Three process-gas lines on a wall panel are shut off by small diaphragm valves with handwheels. Design the piece that holds such a valve off its backplate.

- Valve: its flat back is 20 mm in front of the plate, with two M5 threads, 8 mm deep. They lie 10 mm either side of the valve's centre, on a line that rises to the right at 35°, seen from the front.
- In front are a bonnet nut, up to 34 mm across flats, and a 37 mm handwheel.
- Pipe nuts, up to 27 mm across flats, cover the line from as little as 17 mm above and below the valve's centre outward.
- Plate: flat over 74 mm of width; M4 threaded inserts can go anywhere on it.
- The valve arrives with this part already on its back, and is fixed to the plate from the front.
- Loads: 1.5 N m about the handwheel's axis, and a 50 N push on the wheel parallel to the plate, up to 88 mm in front of it.
- 180 a year, for a clean room wiped with alcohol.

What decides this bracket is where a screwdriver can reach the plate. Above and below the valve the pipe nuts are in the way, so the feet point sideways. Over both feet it is 64 mm wide, inside the plate's 74 mm flat.

It is a hat of 1.5 mm stainless 304, laser-cut and folded, with a crown 36 mm square and 20 mm high. Two 5.5 mm holes at the valve's 35° take M5 screws from behind.

One 4.5 mm hole in each foot is enough. They sit diagonally, 26 mm out and 11 mm up or down, so each is 28.2 mm from the centre and an 8 mm screw head clears the corners of the bonnet nut by 4.6 mm, and the handwheel by 5.7 mm.

An upward or downward push tips the bracket about its far edge, 18 + 11 = 29 mm from the working screw: 50 × 88 / 29 = 152 N, which is little for an M4. The 1.5 N m twist adds 1.5 / 0.0565 = 27 N sideways on each.

The part in build123d (millimetres):

```python
"""Valve bracket.

The origin is the valve's centre, 35 mm in front of the plate, with Z away from the plate.
Seen from the front of the panel, X points up and Y to the left, so the feet lie along Y.
"""

from types import SimpleNamespace as Sizes
from build123d import *

TUBE_OUT = 91  # tube axes from the wall
CLEAR = {2: 2.2, 4: 4.5, 5: 5.5}
RAIL = Sizes(size=41, t=2, bend=2, mouth=22, lip=7, slot=(28, 14), first=28, pitch=50, hole=6)
SHEET = 1.5  # thickness; also the inside bend radius
PLATE = Sizes(w=80, length=640, face=558, high=15, skirt=12, relief=3, notch=4, hole=11)
STAND_OFF = TUBE_OUT - RAIL.size - PLATE.high
BODY_BACK = 15
BODY_SCREWS = 20
FOOT, FOOT_HOLE = 14, 8  # of a hat bracket, from its crown
VALVE_BRACKET = Sizes(name="Valve bracket", crown=36, w=36, turn=90, screw_angle=35, holes=((11, 1), (-11, -1)))


def bracket_holes(bracket):
    return [(x, side * (bracket.crown / 2 + FOOT_HOLE)) for x, side in bracket.holes]


def folded(plane, corners, t, radius):
    """Section of a bent strip, from the corners of its middle line and its inside radius."""
    with BuildSketch(plane) as strip:
        with BuildLine():
            middle = Wire(FilletPolyline(*corners, radius=radius + t / 2, mode=Mode.PRIVATE).edges())
            add([middle.offset_2d(t / 2, side=side, closed=False) for side in (Side.LEFT, Side.RIGHT)])
            for end in (0, 1):
                across = (middle % end).rotate(Axis.Z, 90) * (t / 2)
                Line(middle @ end - across, middle @ end + across)
        make_face()
    return strip.sketch


def barrel(d, z0, z1, mode=Mode.ADD):
    with Locations((0, 0, (z0 + z1) / 2)):
        Cylinder(d / 2, abs(z1 - z0), mode=mode)


def bore(d, z0, z1):
    barrel(d, z0, z1, Mode.SUBTRACT)


size = VALVE_BRACKET

leg, toe = (size.crown - SHEET) / 2, size.crown / 2 + FOOT
crown, foot = -BODY_BACK - SHEET / 2, SHEET / 2 - STAND_OFF
with BuildPart() as bracket:
    extrude(folded(Plane.YZ, [(-toe, foot), (-leg, foot), (-leg, crown), (leg, crown), (leg, foot), (toe, foot)], SHEET, SHEET), amount=size.w / 2, both=True)
    with Locations(*bracket_holes(size)):
        bore(CLEAR[4], -STAND_OFF, SHEET - STAND_OFF)
    with PolarLocations(BODY_SCREWS / 2, 2, size.screw_angle - size.turn):
        bore(CLEAR[5], -BODY_BACK - SHEET, -BODY_BACK)

result = bracket.part
```
